In a stepped sewing box, this link ties the base and two trays together, so that one pull moves both trays. Four to a box: 40,000 a year.

It turns on three steel sleeves in line, 79 mm from one to the next. Each is 4 mm across and stands 6 mm out of a wooden wall, with a nylon washer, 16 mm across and 0.5 mm thick, against the wall. A screw head, 5.6 mm across and 2.4 mm high, locks on the sleeve's end and keeps the link on. The heads should not stand proud.

Shut, the link leans at 49 degrees, and a fixed post stands 21 mm sideways from the top pivot. Nothing may reach more than 13 mm from the wall.

If someone leans on an open tray, the link carries about 120 N along its length. It makes 20,000 swings, and slack at the pivots lets the trays sway. Paint is sprayed on the outside, so allow some side play.

A load of 120 N along the link is little, so wear at the holes and matching pitches matter more. I use beech strip with straight grain, 20 mm wide so that it hides the 16 mm washers, and 9 mm thick so that the screw heads sink in.

The holes are 4.1 mm on 4 mm sleeves, close enough to hold back sway. Each has a counterbore 7 mm across and 3.9 mm deep. That leaves 5.1 mm of wood on 5.5 mm of free sleeve, so the link has 0.4 mm of side play before paint. Bearing pressure is 120/(4 x 5.1) = 5.9 N/mm².

The wood runs 14 mm past the centre of each end hole, against splitting, which makes the link 186 mm long. The arched ends have 2 mm corners, and the upper one clears the post by about 7 mm. The strip is sawn, then drilled and shaped in one set-up, so all pitches agree. The outer edges are rounded to 1 mm.

CAD program (CadQuery, mm):

```python
"""Long link."""

import math

import cadquery as cq

WALL = 9
LINK_W = 20
LINK_T = 9
LINK_PITCH = 79
LONG_END = 14
ARCH_R, CORNER_R, EDGE_R = 15, 2, 1  # the arched ends, their corners and the outer edges
SLEEVE_L = 15
WASHER_T = 0.5
PIVOT_HOLE = 4.1
SIDE_PLAY = 0.4  # the paint on wall and link takes half of it
CBORE_D, CBORE_DEPTH = 7, WALL + WASHER_T + LINK_T + SIDE_PLAY - SLEEVE_L


def link_holes(count):
    return [((k - (count - 1) / 2) * LINK_PITCH, 0) for k in range(count)]


holes = 3
end = LONG_END

length = (holes - 1) * LINK_PITCH / 2 + end
corner_x = length - ARCH_R + math.sqrt(ARCH_R**2 - (LINK_W / 2) ** 2)

result = (
    cq.Workplane("XY")
    .moveTo(-corner_x, -LINK_W / 2)
    .lineTo(corner_x, -LINK_W / 2)
    .threePointArc((length, 0), (corner_x, LINK_W / 2))
    .lineTo(-corner_x, LINK_W / 2)
    .threePointArc((-length, 0), (-corner_x, -LINK_W / 2))
    .close()
    .extrude(LINK_T)
    .edges("|Z")
    .fillet(CORNER_R)
    .faces(">Z")
    .edges()
    .fillet(EDGE_R)
    .faces(">Z")
    .workplane(origin=(0, 0, LINK_T))
    .pushPoints(link_holes(holes))
    .cboreHole(PIVOT_HOLE, CBORE_D, CBORE_DEPTH)
)
```
